Three places on a robot's flat covers need the same small support for a 23 mm cable conduit, which makes 4,500 a year. The cover offers two M5 threads 42 mm apart. The bought conduit clamp also has two M5 screws 42 mm apart, on a line parallel to the first and 28 mm from it toward the nearest joint. Its seat is centred 23 mm above the cover and rises 12° toward the joint, so that the conduit's slack bows away from the arm. The conduit's axis lies 14 mm above the seat and may pull with 50 N along its length. The cover screws must stay within reach once the clamp is on. Spatter and dust are normal.

Two parallel screw lines at different heights suggest a Z of sheet. The foot points one way and the top the other, so nothing overhangs the cover screws and a key reaches them from above. A U or a closed box would hide them.

I laser-cut it from 2.5 mm S235 and bend it twice. The second bend is 12° short of square, which gives the seat its slope without a wedge.

The width is 58 mm, which leaves about 5 mm of metal outside the cover screw holes. A 50 N pull acts about 37 mm above the cover. At the lower bend that is 1,850 N·mm / 60 mm³ ≈ 31 MPa, so it won't tire.

The clamp's screws go into nuts pressed into 6.4 mm holes in the top, and the space below leaves room for their tips. The stand is tumbled and painted.

CAD program (CadQuery, mm):

```python
"""Clamp stand. A Z of sheet that lifts a conduit clamp off a cover. Its top rises toward the joint, so that the slack bows outward."""

import math
import cadquery as cq

SHEET = 2.5
CLINCH_HOLE = 6.4
SCREW_CLEAR = 5.5  # M5, ISO 273 medium
CLAMP_PITCH = 42


def polar(radius, angle, at=(0, 0)):
    return at[0] + radius * math.cos(math.radians(angle)), at[1] + radius * math.sin(math.radians(angle))


def bend(*corners):
    """The edges across the sheet at two corners (y, z) of the section."""
    first, second = (cq.selectors.NearestToPointSelector((0, *corner)) for corner in corners)
    return first + second


CLAMP_SCREWS = [(-CLAMP_PITCH / 2, 0), (CLAMP_PITCH / 2, 0)]
STAND_WEB, STAND_FOOT, STAND_END, STAND_WIDTH, STAND_HEIGHT, STAND_TOP, STAND_TILT = 16, 28, 37, 58, 20, 25, 12
FOOT_SCREWS = [(x, y + STAND_FOOT) for x, y in CLAMP_SCREWS]

inner, knee = STAND_WEB - SHEET, (STAND_WEB, STAND_HEIGHT)
rim, under = polar(STAND_TOP, 180 - STAND_TILT, knee), STAND_HEIGHT - SHEET * math.tan(math.radians(45 - STAND_TILT / 2))
section = [(inner, 0), (STAND_END, 0), (STAND_END, SHEET), (STAND_WEB, SHEET), knee, rim,
           polar(SHEET, 270 - STAND_TILT, rim), (inner, under)]

STAND_SEAT = cq.Plane(
    origin=(0, *polar(STAND_WEB, 180 - STAND_TILT, knee)),
    xDir=(1, 0, 0),
    normal=(0, *polar(1, 90 - STAND_TILT)),
)

stand = (
    cq.Workplane("YZ")
    .polyline(section)
    .close()
    .extrude(STAND_WIDTH / 2, both=True)
    .edges(bend((inner, 0), knee))
    .fillet(2 * SHEET)
    .edges(bend((STAND_WEB, SHEET), (inner, under)))
    .fillet(SHEET)
)

result = (
    stand
    .copyWorkplane(cq.Workplane("XY", origin=(0, 0, SHEET)))
    .pushPoints(FOOT_SCREWS)
    .hole(SCREW_CLEAR, SHEET)
    .copyWorkplane(cq.Workplane(STAND_SEAT))
    .pushPoints(CLAMP_SCREWS)
    .hole(CLINCH_HOLE, SHEET)
)
```
